Front of a drone's camera ball: it carries the windows and the plate on which the cameras are mounted. 150 a year.

Datum: the ball's centre, y toward the view, z up.
- The ball has a 62.5 mm radius, flat sides at x ±40 and a 2 mm wall. It ends at y 32, with posts for 2.2 mm tapping screws at x ±26, z ±38.5.
- The ball tilts inside a yoke with cheeks at x ±41, so nothing may stand out.
- Windows, 2 mm thick: 32 mm across at x −5.5, z −12; 18 mm across at x −11.5, z 19. The lenses end at y 48.
- Camera plate: 2.5 mm thick, from x −25 to −22.5 and z −20 to 25; front edge at y 47. With its cameras it weighs 0.21 kg, centred at y 6, and is held only here.
- Launch: 9 g in any direction. Rain.

The lenses must stay aligned with their windows, so one piece holds both.

The front is flat at y 52, 2 mm ahead of the windows' inner faces. There the ball is still 69 mm across, enough for both windows with 6.5 mm between them. Each window sits flush in a 2 mm pocket, glued on a ledge 1.5 mm wide, so no rain collects.

The camera plate is held at one end only. At 9 g sideways it pulls with 18.5 N at 37.3 mm from the middle of its held strip, or 0.69 N m. So one cheek is solid, with a slot 7.5 mm deep and 45 mm long that the plate is bonded into; 690 / 422 + 18.5 / 338 = 1.7 MPa at its edges. The slot is 0.2 mm wider than the plate, for glue.

Four sunk screws join the face to the ball, so cameras and windows come out together for service. If the 2 mm edges only butted at y 32, rain would get in between them and past the screws. So the face's edge ends at y 32.5, and a gasket is stuck to it, cut 2 mm wide from 1 mm closed-cell silicone sponge with an adhesive back; the 0.5 mm gap squeezes it to half. The face's four posts still reach y 32 and bear hard on the ball's, so the screws can't crush the gasket, and cameras and windows don't sit on sponge. A recess in the end of each post, 5 mm across and 0.5 mm deep, holds a ring of the same sponge, 5 mm across with a 2 mm hole, that seals round the screw. Wet sealant won't do: it would squeeze out toward the yoke's cheeks, 1 mm away, and glue the face shut.

The rest is a 2 mm shell. Solid cheek, pockets and curved shell in one piece suit sintered PA12 at this number.

CAD program (CadQuery, mm):

```python
"""Turret face. Carries both windows, and the cameras' bench in the slot of a solid cheek."""

import cadquery as cq

BOND = 0.1  # glue line
BALL_R = 62.5
BALL_HALF = 40
TURRET_WALL = 2
SEAL_GAP = 0.5  # squeezes 1 mm sponge to half
FACE_Y, FRONT_Y, FACE_SCREW, BENCH_X = 32, 52, (26, 38.5), -22.5
BENCH_YS, BENCH_ZS, BENCH_THICK, BENCH_ROOT = (-28, 47), (-20, 25), 2.5, 39.5  # the cameras' plate, bonded into the face from that y on
DAY_LENS, THERMAL_LENS = (-5.5, -12, 32), (-11.5, 19, 18)  # x, z, window


def brick(xs, ys, zs):
    """A block between those x, y and z."""
    low = tuple(min(v) for v in (xs, ys, zs))
    size = [abs(v[1] - v[0]) for v in (xs, ys, zs)]
    return cq.Workplane("XY", origin=low).box(*size, centered=False)


def pegs(places, d, y0, y1):
    """Cylinders along y, at those x and z."""
    return cq.Workplane("XZ", origin=(0, y0, 0)).pushPoints(places).circle(d / 2).extrude(y0 - y1)


def both(size):
    return -size, size


CLEAR = {2.2: 2.5, 2.9: 3.2, 3: 3.4, 4: 4.5, 5: 5.5, 6: 6.6}
SCREW_Y = FACE_Y + 4
FACE_SCREWS = [(i * FACE_SCREW[0], j * FACE_SCREW[1]) for i in both(1) for j in both(1)]


def ball_room(wall):
    """The ball with its flat sides and front, so far under its skin."""
    ball = cq.Workplane(cq.Plane((0, 0, 0), (0, 0, 1), (0, -1, 0))).sphere(BALL_R - wall)
    return ball.intersect(brick(both(BALL_HALF - wall), (-70, FRONT_Y - wall), both(70)))


def ball_shell():
    return ball_room(0).cut(ball_room(TURRET_WALL))


face = ball_shell().intersect(brick(both(70), (FACE_Y + SEAL_GAP, 70), both(70)))  # the gasket lies behind this edge

cheek = brick((-BALL_HALF, BENCH_X + 2), (BENCH_ROOT, FRONT_Y), (BENCH_ZS[0] - 2, BENCH_ZS[1] + 2))
face = face.union(cheek.intersect(ball_room(1)))
face = face.cut(brick((BENCH_X - BENCH_THICK - BOND, BENCH_X + BOND), (0, BENCH_YS[1]), (BENCH_ZS[0] - BOND, BENCH_ZS[1] + BOND)))

face = (
    face.union(pegs(FACE_SCREWS, 7.5, SCREW_Y - 4, SCREW_Y + 14).intersect(ball_room(1.2)))
    .cut(pegs(FACE_SCREWS, 5, SCREW_Y, SCREW_Y + 20))
    .cut(pegs(FACE_SCREWS, CLEAR[2.2], SCREW_Y - 5, SCREW_Y + 1))
    .cut(pegs(FACE_SCREWS, 5, SCREW_Y - 5, SCREW_Y + SEAL_GAP - 4))  # for a ring of sponge; the rim round it bears on the ball's post
)

for x, z, d in (DAY_LENS, THERMAL_LENS):
    window = [(x, z)]
    face = (
        face.union(pegs(window, d + 3, FRONT_Y - 3.5, FRONT_Y - 1))
        .cut(pegs(window, d + BOND, FRONT_Y - 2, FRONT_Y + 1))
        .cut(pegs(window, d - 3, FRONT_Y - 4, FRONT_Y + 1))
    )

result = face
```
